The charging port in the side of a handheld printer needs a closure against drips and dust that the user can open with a fingernail and cannot lose. The port is an opening 16.1 wide and 7 high in a wall 2.2 thick. Inside the wall stands an upright peg, 2.8 across and 3 high, its axis 13.5 to one side of the port's centre and 5.3 behind the wall's outer face, its foot 1.2 below the centre's height. With the closure open, a plug body of 12.35 x 6.5 must enter, centred 1.5 from the port's centre on the side away from the peg. It is opened daily from -15 to 50 °C, outdoors. 50,000 a year.

Seal, hinge and tether can be one piece if it is rubber. EPDM stays soft in the cold and stands sun and weather, and it is press moulded.

The front fills the opening and lies 0.2 below the wall's surface, so it does not catch. Behind it a lip 0.8 thick is 0.35 larger all round than 16 x 7, and is squeezed as it goes in. The middle inside the lip is hollow, so that the edge can give. A notch at the end away from the peg takes a fingernail. The hollow stops 3 from that end of the front, which leaves 1.5 of full thickness beside the notch. If it ran on to 1.4 from the end, only 0.2 of rubber would be left between the notch's floor and the hollow, over 4.2 of the height, and daily opening would tear the front from the lip there.

A strap 0.9 thick runs from the other end, along the inside of the wall, to an eye on the peg. The eye's bore is 2.4 on a 2.8 peg, so it grips by stretch, with 1.4 of rubber round it. The flap swings aside on the strap. The plug sits off-centre, which leaves more than 3 mm of the port's width at that end for the strap.

The model, in OpenSCAD:

```openscad
/*
Port flap. Its lip is squeezed into the port; the strap runs to an eye that is stretched over a peg.

Drawn where it sits in the printer, z up: the port's centre is at y = 54.5, z = 26.5,
the wall's outer face at x = -52.5, and the inside lies toward +x.
*/

$fn = 96;

HALF = 52.5;
SEAM = 30;
PORT_Y = 54.5;
PORT_W = 16;
PORT_H = 7;
FLAP_PEG = [-47.2, 41];
FLAP_PEG_D = 2.8;
FLAP_Z = 25.3;
FLAP_LIP = 0.35;
eps = 0.01;

function span(middle, size) = [middle - size / 2, middle + size / 2];

y = FLAP_PEG[1];
y0 = span(PORT_Y, PORT_W)[0];
y1 = span(PORT_Y, PORT_W)[1];
z = SEAM - PORT_H / 2;

// r rounds the upright edges
module pad(x, y, z, r = 0) {
    translate([x[0], y[0], z[0]])
        linear_extrude(z[1] - z[0])
            offset(r = r) offset(delta = -r)
                square([x[1] - x[0], y[1] - y[0]]);
}

module flap() {
    difference() {
        union() {
            pad([0.2 - HALF, 2 - HALF], [y0, y1], span(z, PORT_H), r = 0.4);
            pad([1.2 - HALF, 2 - HALF], span(PORT_Y, PORT_W + 2 * FLAP_LIP), span(z, PORT_H + 2 * FLAP_LIP));
        }
        pad([1.2 - HALF, 3 - HALF], [y0 + 2, y1 - 3], span(z, PORT_H - 2.8)); // stops 1.5 short of the notch
        pad([-HALF, 1 - HALF], [y1 - 1.5, y1 + eps], span(z, PORT_H + 2 * eps)); // for a fingernail
    }
}

module strap() {
    polygon([[-50.1, y], [-49.2, y], [-49.2, y0 + 0.3], [-50.8, y0 + 1.8], [-50.8, y0], [-50.1, y0]]);
}

module eye() {
    translate(FLAP_PEG) circle(d = FLAP_PEG_D + 2.4);
}

module hole() {
    translate(FLAP_PEG) circle(d = FLAP_PEG_D - 0.4);
}

union() {
    flap();
    translate([0, 0, FLAP_Z])
        linear_extrude(3)
            difference() {
                union() {
                    strap();
                    eye();
                }
                hole();
            }
}
```
